Three servo motors, 12 kg each, hang on the back of a robot's elbow housing and drive gears inside it. This part carries them and closes the grease room. Positions are radius and angle from the housing's centre, anticlockwise from horizontal, seen from behind.

- Housing: face 340 mm across, opening 280 mm. M10 threads at radius 155: 10, 50, 130, 170, 245, 295°. Two 10 mm dowels at radius 155: 30 and 270°.
- Motors: 82 mm at 90°, 83 mm at 217° and 323°. Each has a 110 mm pilot 5 mm high, a 130 mm square flange 12 mm thick, and four M8 screws 25 mm long on a 145 mm circle, at the corners.
- Pinions up to 54 mm across pass in with the two lower motors. Their meshes have 0.24 mm of backlash.
- A 20 mm shaft at the centre stands 1 mm proud of the housing's face.
- The upper motor's shaft plugs into a 38 mm shaft, which stands 13 mm proud of that face.
- Grease must get in and out with the motors fitted.
- 300 a year.

The gear meshes set the accuracy here: with 0.24 mm of backlash, motor seats and dowel holes are held within 0.05 mm. They are bored in one set-up, in a disc turned from 6061-T6.

The disc matches the housing at 340 mm. At 20 mm thick it gives the M8 screws 13 mm of thread after the motor flange. The two lower motors stand 132.6 mm apart, which leaves 2.6 mm between their flanges and a 22.6 mm web between their seats. The pinions pass through the 110 mm seats, so each lower motor comes off with its pinion on.

One dowel hole is 10 mm and places the plate. The other is 10.1 mm and only clocks it, so the plate does not bind on the pins. A central pocket, 32 mm wide and 5 deep, clears the shaft end by 4 mm. Two tapped holes for grease lie 100 mm to each side and 60 mm up, in the corners that the motor flanges leave free.

The model, in FreeCAD:

```python
"""Motor plate."""

import math
import FreeCAD as App
import Part
from FreeCAD import Vector


def polar(radius, angle, centre=(0, 0)):
    return (centre[0] + radius * math.cos(math.radians(angle)), centre[1] + radius * math.sin(math.radians(angle)))


def ring(circle, count, centre=(0, 0), turn=0):
    """A bolt circle."""
    return tuple(polar(circle / 2, (k + 0.5) * 360 / count + turn, centre) for k in range(count))


def grid(us, vs):
    return tuple((u, v) for u in us for v in vs)


LEAD = 0.5
DOWEL_D = 10
DOWEL_HOLES = (DOWEL_D, DOWEL_D + 0.1)  # in the piece that comes off: the first dowel places it, the second only clocks it
CLEAR = {3: 3.4, 4: 4.5, 6: 6.6, 8: 9, 10: 11, 12: 13.5, 16: 17.5, 20: 22}
WRIST_MOTOR_PILOT, WRIST_MOTOR_CIRCLE, WRIST_MOTOR_SCREW = 110, 145, 8
# gears: (module, teeth)
ROLL_PINION, ROLL_GEAR = (2, 18), (2, 64)
WRIST_PINION, INPUT_GEAR = (2, 25), (2, 58)  # of the two lower motors


def centres(a, b):
    return a[0] * (a[1] + b[1]) / 2


BARREL_REAR_D = 340
ROLL_MOTOR_AT = polar(centres(ROLL_PINION, ROLL_GEAR), 90)
BEND_MOTOR_AT, TWIST_MOTOR_AT = (polar(centres(WRIST_PINION, INPUT_GEAR), angle) for angle in (217, 323))
PLATE_THICK = 20
PLATE_SCREWS = tuple(polar(155, a) for a in (10, 50, 130, 170, 245, 295))
PLATE_DOWELS = (polar(155, 30), polar(155, 270))


def bore(d, a, b, spots):
    return [Part.makeCylinder(d / 2, b - a, Vector(u, v, a)) for u, v in spots]


def seat(d, mouth, floor, spots=((0, 0),)):
    """A fitting bore with its lead-in."""
    way = math.copysign(1, floor - mouth)
    axis = Vector(0, 0, way)
    tools = []
    for u, v in spots:
        lead_in = Part.makeCone(d / 2 + LEAD, d / 2, LEAD, Vector(u, v, mouth), axis)
        body = Part.makeCylinder(d / 2, abs(floor - mouth) - LEAD, Vector(u, v, mouth + way * LEAD), axis)
        tools.append(lead_in.fuse(body))
    return tools


WRIST_MOTORS = (ROLL_MOTOR_AT, BEND_MOTOR_AT, TWIST_MOTOR_AT)
WRIST_MOTOR_SCREWS = tuple(spot for at in WRIST_MOTORS for spot in ring(WRIST_MOTOR_CIRCLE, 4, at))
PLATE_NIPPLES = grid((-100, 100), (60,))

plate = Part.makeCylinder(BARREL_REAR_D / 2, PLATE_THICK)
plate = plate.makeChamfer(LEAD, [e for e in plate.Edges if isinstance(e.Curve, Part.Circle)])

cuts = seat(32, 0, 5)  # room for the end of the twist shaft
cuts += seat(WRIST_MOTOR_PILOT, PLATE_THICK, 0, WRIST_MOTORS)
cuts += bore(WRIST_MOTOR_SCREW, 0, PLATE_THICK, WRIST_MOTOR_SCREWS)
cuts += bore(CLEAR[10], 0, PLATE_THICK, PLATE_SCREWS)
for d, at in zip(DOWEL_HOLES, PLATE_DOWELS):
    cuts += bore(d, 0, PLATE_THICK, [at])
cuts += bore(8, 0, PLATE_THICK, PLATE_NIPPLES)

for tool in cuts:
    plate = plate.cut(tool)

result = plate.removeSplitter()
Part.show(result)
```
